A drone's camera head tilts between two hollow cheeks, driven by a servo inside the head. This piece carries the head's left side and gives the servo something to turn against.

Datum: tilt axis at the centreline, x outward, y aft, z up, mm. The cheek's inner wall spans x 17.7 to 18.9 at the axis, and leans inward by 0.6° as it rises. It has a notch, open at the top, with a radius of 7.1 below the axis and sides that widen upward by 3° each. The chin lies across at z 18 and holds you down. Ahead of the chin, the cheek's top is open along a slope from (y 0.8, z 13.3) to (y −11.2, z 3.2), out to x 24.7, and must be closed. The opening's front outer corner is bevelled, from (x 24.7, y −8.5) to (x 23.6, y −10).

The head ends at x 16 in a 14 drum, stepped down to 13.4 from x 14.7 on, with a bore narrowing from 6.3 to 6.1. The servo's case inside ends at x 7 and its output at x 10. The output is 3.6 in diameter, 3 across its flats, with a 1.1 hole in its end for a 1.4 × 5 thread-forming screw, whose head is 2.7 across. The flats lie along the lens axis, set 30° below level. Peak torque is 0.02 N·m. 100,000 a year.

The notch opens upward, so the bracket slides down into it and needs no screw to the body. A plate fills the notch, and behind it a flange 1 mm wider at the sides and below catches the cheek's wall. Its flat top sits 0.1 mm under the chin. A sloping lid closes the cheek from x 19.1 to x 24.5, 0.2 mm short of the outer wall. If it ended at x 23.7, it would leave a slot 1 mm wide along that wall. If it started only at x 20.2, it would leave a hole of about 1.4 × 1.7 mm beside the inner wall, ahead of the flange, which ends at y −8.3. The lid's front outer corner is cut back from y −9.6 at x 23.7 to y −8.5 at x 24.5, and clears the bevel by about 0.15 mm. All this is one ABS moulding.

The trunnion tapers from 6.1 to 5.9 mm and runs directly in the head's bore, which is enough for a slow 90° swing. A disc 13.9 mm across fills the gap to the drum, up to 0.2 mm from it.

In the trunnion's end is a socket for the flats, 2.6 mm deep and turned to the 30° position. At 0.02 N·m the flats press with about 15 N each, some 6 MPa on average and twice that at the edges, which ABS carries. The trunnion is hollow from outside. A screw goes in there, clamps a 1.2 mm web to the servo's output and keeps head and bracket together.

The part in FreeCAD (millimetres):

```python
"""Drive bracket."""

import math
import FreeCAD as App
import Part
from FreeCAD import Vector

WALL = 1.2
DRAFT = 0.6  # ribs, bosses and bores
SHUT_OFF = 3  # openings where the halves of a mould meet face to face
CLEAR = 1.6
CEILING = 40
CHEEK_TOP = [(-66.2, 35.3), (-78.2, 25.2)]
CHEEK_IN = 18
CHEEK_EDGE = 24.3
TILT_Y, TILT_Z, TILT = -67, 22, 30
DRUM_D = 14
DRUM_END = 16
TRUNNION_D = 6
SERVO_X = (-6.5, 7)
SPLINE_D = 3.6
SPLINE_FLATS = 3
SPLINE_END = 10

X = Vector(1, 0, 0)


def slope(angle):
    return math.tan(math.radians(angle))


def across(wire, x0, x1):
    """An outline in (y, z), extruded along X."""
    return Part.Face(wire).extrude(Vector(x1 - x0, 0, 0))


def peg(x0, x1, r0, r1):
    """A round boss, pin or hole on the tilt axis, from x0 up to x1."""
    if r0 == r1:
        return Part.makeCylinder(r0, x1 - x0, Vector(x0, 0, 0), X)
    return Part.makeCone(r0, r1, x1 - x0, Vector(x0, 0, 0), X)


def bracket_side(r, top):
    """Half the notch in a cheek, or of the bracket that fills it, from the tilt axis: round below, and widening upward."""
    foot = r * slope(45 - SHUT_OFF / 2)
    radius = r - 0.01
    y, z = foot - radius * slope(45 - SHUT_OFF / 2), radius - r  # centre of the round
    points = []
    for angle in (-90, -45 - SHUT_OFF / 2, -SHUT_OFF):
        a = math.radians(angle)
        points.append((y + radius * math.cos(a), z + radius * math.sin(a)))
    return [*points, (foot + (top + r) * slope(SHUT_OFF), top)]


def spline_end(grow=0):
    d, flats = SPLINE_D + grow, SPLINE_FLATS + grow
    pin = peg(SERVO_X[1] + 0.2, SPLINE_END, d / 2, d / 2)
    return pin.common(Part.makeBox(20, flats, 6, Vector(0, -flats / 2, -3)))


def bracket_bore():
    """The hollow of a bracket, open toward its cheek."""
    return [
        peg(DRUM_END + 1.4, 30, DRUM_D / 2 - WALL - 0.1, DRUM_D / 2 - 1.1),
        peg(SPLINE_END + WALL, DRUM_END + 1.4, 1.65, 1.75),
        peg(SPLINE_END, SPLINE_END + WALL, CLEAR / 2, CLEAR / 2),
    ]


def bracket():
    """Slides down into a cheek, closes it, and carries a trunnion; the origin is on the tilt axis."""
    r, face, back = DRUM_D / 2, CHEEK_IN - 0.3, CHEEK_IN + WALL - 0.1
    (y0, z0), (y1, z1) = [(y - TILT_Y, z - TILT_Z) for y, z in CHEEK_TOP]
    roof = CEILING - TILT_Z - 0.1
    outer, front = CHEEK_EDGE + 0.2, y1 + 1.6  # where the lid ends

    def top(y):
        return z0 + (z1 - z0) * (y - y0) / (y1 - y0)

    def plate(r, x):
        a, b, c, d = [Vector(x, y, z) for y, z in bracket_side(r, roof)]
        e, f, g, h = [Vector(x, -y, z) for y, z in bracket_side(r, top(-r - 0.4))]
        upper = Part.makePolygon([c, d, Vector(x, y0 + 0.5, roof), Vector(x, y0 + 0.15, z0), h, g])
        return Part.Wire([
            Part.Arc(a, b, c).toShape(),
            *upper.Edges,
            Part.Arc(g, f, e).toShape(),
            Part.LineSegment(e, a).toShape(),
        ])

    def lid(x, inset=0):
        rear = y0 + 0.15
        pitch = (z0 - top(front)) / (rear - front)
        drop = inset * math.hypot(1, pitch)
        ya, yb = rear - inset, front + inset
        za, zb = z0 - pitch * inset, top(front) + pitch * inset
        points = [
            Vector(x, ya, za - drop),
            Vector(x, yb, zb - drop),
            Vector(x, yb, zb - 1.5 + drop),
            Vector(x, ya, za - 1.5 + drop),
        ]
        return Part.makePolygon([*points, points[0]])

    # cut off the lid, to clear the cheek's bevel
    corner = Part.Face(Part.makePolygon([
        Vector(outer - 1.6, front - 1.1, 0),
        Vector(outer + 0.8, front - 1.1, 0),
        Vector(outer + 0.8, front + 2.2, 0),
        Vector(outer - 1.6, front - 1.1, 0),
    ])).extrude(Vector(0, 0, 10))
    root = back + 1.1
    hood = Part.makeLoft([lid(root), lid(outer, (outer - root) * slope(DRAFT))], True, True).cut(corner)

    drum_r = (DRUM_D - 0.1) / 2
    drum_tip = DRUM_END + 0.2
    tip = SERVO_X[1] + 0.4
    part = across(plate(r, face), face, back).multiFuse([
        across(plate(r + 1, back), back, root),
        across(lid(back), back, root),
        hood,
        peg(drum_tip, face, drum_r - (face - drum_tip) * slope(1), drum_r),
        peg(tip + 0.4, face, TRUNNION_D / 2 - 0.06, TRUNNION_D / 2 + 0.05),
        peg(tip, tip + 0.4, TRUNNION_D / 2 - 0.36, TRUNNION_D / 2 - 0.06),
    ]).removeSplitter()

    for hollow in bracket_bore():
        part = part.cut(hollow)
    socket = spline_end(0.06)
    socket.rotate(Vector(0, 0, 0), X, 90 + TILT)
    return part.cut(socket).removeSplitter()


result = bracket()
Part.show(result)
```
